Background: in a griddle burner, a jet of propane has to pull in air and mix with it before reaching the flames. This part does the mixing. Distances are along its axis, y, from the body's front edge.

- Gas: 3.3 kW of propane at 2.74 kPa from a 1.01 mm jet at y = 18.5 mm, on a 9 mm nozzle that ends at y = 15 mm.
- About half of the air for burning should enter here.
- A turning sleeve, 20.3 mm bore, covers y = 10 to 39 mm. It has two opposite windows, 14 mm long and 12 mm wide, centred at y = 22 mm, and is locked by a 2.9 x 6.5 mm tapping screw at y = 33 mm, 17.5° from straight down.
- The outlet is joined for good to a 20 mm cross tube whose axis crosses at y = 212 mm.
- Hot at the outlet, outdoors; insects and grease call for cleaning.
- Yearly need: 200,000.

The sleeve's 20.3 mm bore settles the outside at 20 mm. I use stainless steel 304 tube with a 0.8 mm wall, which welds to the burner and stands its heat.

A waisted tube would draw air better but needs swaging. This one is a plain bore, easy to brush out, and makes up for it with length and wide air holes. From y = 12 to 208 mm it is 196 mm long, over ten times its 18.4 mm bore. Two opposite 14 mm holes at y = 22 mm, right by the jet, are 308 mm² together and line up with the sleeve's windows, whose 12 mm width leaves at most 288 mm² open. The share of air drawn is still to be measured.

A 2.3 mm pilot hole takes the locking screw. Its tip stands about 5 mm into the bore, so screw and sleeve come off before brushing. The far end is coped to the cross tube, and its horns stop 4 mm short of that tube's axis. Burrs are brushed off, since they would disturb the flow.

CAD program (CadQuery, mm):

```python
"""Inlet tube."""

import cadquery as cq

TUBE_D = 20
TUBE_WALL = 0.8
FLAME_Y = (62, 362)
CROSS_Y = sum(FLAME_Y) / 2
COPE_SHORT = 4
MOUTH_Y = 12
AIR_D = 14
AIR_Y = 22
SHUTTER_SCREW_Y = 33
SHUTTER_PILOT = 2.3
SHUTTER_TURN = 35

cope = cq.Workplane("YZ", origin=(0, CROSS_Y, 0)).circle(TUBE_D / 2).extrude(TUBE_D, both=True)
air = cq.Workplane("YZ", origin=(0, AIR_Y, 0)).circle(AIR_D / 2).extrude(TUBE_D, both=True)
shutter_screw = (
    cq.Workplane("XY", origin=(0, SHUTTER_SCREW_Y, 0))  # on the inlet tube's axis
    .transformed(rotate=(0, SHUTTER_TURN / 2, 0))
    .circle(SHUTTER_PILOT / 2)
    .extrude(-TUBE_D)
)

tube = (
    cq.Workplane("XZ", origin=(0, MOUTH_Y, 0))
    .circle(TUBE_D / 2)
    .circle(TUBE_D / 2 - TUBE_WALL)
    .extrude(MOUTH_Y + COPE_SHORT - CROSS_Y)
    .cut(cope)  # coped to the cross tube
    .cut(air)
    .cut(shutter_screw)
)

result = tube
```
